Behind a robot's two frame posts we need a carrier for a circuit board, and the robot's lower back cover screws to the same part.

Take the board's centre as origin, x sideways, z up. The posts' rear faces are flat, 20 mm wide and centred on x ±52. They have slots in which M5 nuts slide, and a 4 mm pin stands out of each at z 0 to set the height. The board is 130 x 110 mm, lies with its underside 10 mm behind the posts' rear faces, and has M3 holes at (±60, ±50) and in its middle. The cover's M3 screws come from behind at (±82, 68) and (±82, -70).

Children lean on that cover, so allow 50 N. The cover comes off for service. We build 20 robots a year.

Everything this part holds lies on one plane, so a flat sheet does it: 3 mm 5052 aluminium, laser-cut, with the accurate holes drilled in a jig. The size follows from the cover's screws: 180 x 156 mm puts the edge 8 mm from the centres of the outermost holes.

Two 4.3 mm holes drop over the posts' pins and set the height. Four M5 screws at (±52, ±68) then clamp the sheet to the sliding nuts. They stand above and below the board, so it can stay on when the tray is taken off.

The cover's screws go into M3 threads in the sheet itself. Three millimetres give six turns, enough for a cover, and no loose nuts can fall inside. Five 4.2 mm holes take press-in standoffs for the board; the middle one stops it bending when plugs are pushed in. It stands on a 28 mm bar between two windows of 76 x 40 mm, which save about 50 g.

CAD program (build123d, mm):

```python
"""Rear tray. Carries the servo board and the lower back.

Drawn flat: y is the height, with the board's centre at y 478; the face at z 0 lies on the posts, and z runs to the rear.
"""

from build123d import *

SHEET = 3
CLEAR = {3: 3.4, 4: 4.5, 5: 5.5}  # ISO 273 medium
POST_X = 52
DOWEL_HOLE = 4.3
DRIVE_BOARD = (140, 120)
SERVO_BOARD, SERVO_BOARD_Z = (130, 110), 478


def paired(*points):
    return [(s * x, y) for s in (1, -1) for x, y in points]


def corners(w, h, x=0, y=0):
    return [(x + a * w / 2, y + b * h / 2) for a in (1, -1) for b in (1, -1)]


def shifted(points, x, y):
    return [(u + x, v + y) for u, v in points]


REAR_TRAY_HOLES = paired((POST_X, 410), (POST_X, 546))
BACK_DOWEL_Z = {"panel": 259, "tray": 478, "beam": 615}
DRIVE_BOARD_HOLES, SERVO_BOARD_HOLES = (corners(w - 10, h - 10) + [(0, 0)] for w, h in (DRIVE_BOARD, SERVO_BOARD))
LOWER_BACK_HOLES = paired((82, 408), (82, 546))


def circles(points, d):
    """Holes in a sketch."""
    with Locations(*points):
        Circle(d / 2, mode=Mode.SUBTRACT)


with BuildPart() as part:
    with BuildSketch():
        with Locations((0, SERVO_BOARD_Z)):
            RectangleRounded(180, 156, 5)
            with Locations((0, 34), (0, -34)):
                RectangleRounded(76, 40, 10, mode=Mode.SUBTRACT)
        circles(REAR_TRAY_HOLES, CLEAR[5])
        circles(paired((POST_X, BACK_DOWEL_Z["tray"])), DOWEL_HOLE)
        circles(LOWER_BACK_HOLES, 3)
        circles(shifted(SERVO_BOARD_HOLES, 0, SERVO_BOARD_Z), 4.2)
    extrude(amount=SHEET)

result = part.part
```
